Leads from a slip ring end in four plugs, which need a fixed place beside the ring and above a turning hub. Heights are from the mounting face, positions from the axis. Two M6 threads lie at x = −99, y = ±99 mm. The hub turns within radius 75 mm, and its screw heads reach 26 mm high. The slip ring fills the middle to radius 45 mm. A cover closes the space at 52 mm. Each plug sits on a 62 × 10 mm carrier, 2 mm thick, with M3 × 6 screws 54 mm apart and stands 16 mm high. Two plugs are 28 mm wide, one 22 and one 16. They are pulled by hand in service, along their carriers. Forty of these supports are needed yearly.

The space fixes the height: the deck must clear 26 mm below and leave 16 mm for plugs under a cover at 52 mm. With its top at 33 mm and a 3 mm sheet, there are 4 mm over the screw heads and 3 mm above the plugs.

It is laser-cut from aluminium 5052-H32 and bent four times into a flat-topped bridge. The 3 mm inside bend radius suits this sheet. A foot on each side reaches an M6 screw, so the deck is held at both ends. The plugs pull out along x, which does bend the legs: 100 N at 41 mm above the feet puts about 25 MPa into an 18 × 3 mm leg, even if it takes the whole pull, against a yield of some 160 MPa.

The deck is 66 × 116 mm, with the plugs side by side at y = ±16 and ±45. That leaves about 4 mm or more between bodies. Its inner edge is 52 mm from the axis, clear of the slip ring. Towards the legs it narrows to 18 mm. Carrier screws go into M3 threads in the deck and come 1 mm through it, 3 mm above the turning screw heads, so they must not be longer. The 7.6 mm foot holes absorb bending error. But an M6 cap head bears on only about 9.4 mm, which alone would leave it a rim of 0.9 mm, and almost none on one side if the hole sits 0.8 mm off. Each foot screw therefore has a 12 mm washer under its head. Its rim is 2.2 mm, and still 1.2 mm with the hole 0.8 mm off and the washer's own 0.2 mm of play on the same side. It lies flat, as the bend begins 7.5 mm from the hole's middle, and takes 1.6 mm of the screw's length.

CAD program (FreeCAD, mm):

```python
"""Plug bridge."""

import math
import FreeCAD as App
import Part
from FreeCAD import Vector

M6_CLEAR = 6.6
LEAD = 1  # added to the usual clearance of the foot holes; a 12 mm washer goes under each screw's head


def polar(r, angle):
    return (r * math.cos(math.radians(angle)), r * math.sin(math.radians(angle)))


def mirrored(half):
    return [*half, *[(-x, y) for x, y in reversed(half)]]


MOUNT_PCD = 280  # the circle on which the two M6 threads lie
CARRIER_SCREWS = mirrored([(27, 0)])
BRIDGE_T, BRIDGE_H, BRIDGE_X, BRIDGE_DECK, BRIDGE_LEG_W, BRIDGE_RISE, BRIDGE_END = 3, 33, -85, (66, 116), 18, 87, 107
BRIDGE_SCREWS = [polar(MOUNT_PCD / 2, a) for a in (135, 225)]
PAYLOAD_Y, MOTOR_Y, SIGNAL_Y = 16, 45, -45
BRIDGE_PLUGS = [(BRIDGE_X, y) for y in (PAYLOAD_Y, -PAYLOAD_Y, MOTOR_Y, SIGNAL_Y)]


def holes(top, points, d, depth):
    """Cutters that go down from the height top."""
    return [Part.makeCylinder(d / 2, depth, Vector(x, y, top - depth)) for x, y in points]


def prism(points, direction):
    return Part.Face(Part.makePolygon([*points, points[0]])).extrude(direction)


def carrier_screws(centres):
    return [(x + u, y + v) for x, y in centres for u, v in CARRIER_SCREWS]


def bridge_outline(end):
    """The deck, and a leg that runs out to y = end on each side."""
    (length, width), leg = BRIDGE_DECK, BRIDGE_SCREWS[0][0]
    flanks = [[(width / 2, BRIDGE_X + s * length / 2), (BRIDGE_RISE - 3 * BRIDGE_T, leg + s * BRIDGE_LEG_W / 2), (end, leg + s * BRIDGE_LEG_W / 2)] for s in (1, -1)]
    points = [Vector(x, y, 0) for y, x in mirrored([*flanks[0], *reversed(flanks[1])])]
    block = prism(points, Vector(0, 0, BRIDGE_H))
    upright = [e for e in block.Edges if abs(e.CenterOfMass.z - BRIDGE_H / 2) < 0.01]
    return block.makeFillet(2, upright)


def bent_strip():
    """The sheet, bent to feet, walls and deck, from x = 0 to beyond the legs."""
    inner, outer = BRIDGE_RISE - BRIDGE_T / 2, BRIDGE_RISE + BRIDGE_T / 2
    under = mirrored([(BRIDGE_END, 0), (inner, 0), (inner, BRIDGE_H - BRIDGE_T)])
    over = mirrored([(BRIDGE_END, BRIDGE_T), (outer, BRIDGE_T), (outer, BRIDGE_H)])
    points = [Vector(0, y, z) for y, z in [*under, *reversed(over)]]
    strip = prism(points, Vector(-MOUNT_PCD / 2, 0, 0))
    # inside of the bends, then outside
    for radius, heights in ((BRIDGE_T, (BRIDGE_T, BRIDGE_H - BRIDGE_T)), (2 * BRIDGE_T, (0, BRIDGE_H))):
        bends = [e for e in strip.Edges
                 if abs(e.CenterOfMass.x + MOUNT_PCD / 4) < 0.01
                 and abs(e.CenterOfMass.y) < BRIDGE_END - 1
                 and min(abs(e.CenterOfMass.z - z) for z in heights) < 0.01]
        strip = strip.makeFillet(radius, bends)
    return strip


def make_plug_bridge():  # holds the plugs of a slip ring clear of the hub
    part = bent_strip().common(bridge_outline(BRIDGE_END))
    part = part.cut(holes(BRIDGE_H, carrier_screws(BRIDGE_PLUGS), 3, BRIDGE_T))
    part = part.cut(holes(BRIDGE_T, BRIDGE_SCREWS, M6_CLEAR + LEAD, BRIDGE_T))
    return part.removeSplitter()


result = make_plug_bridge()
Part.show(result)
```
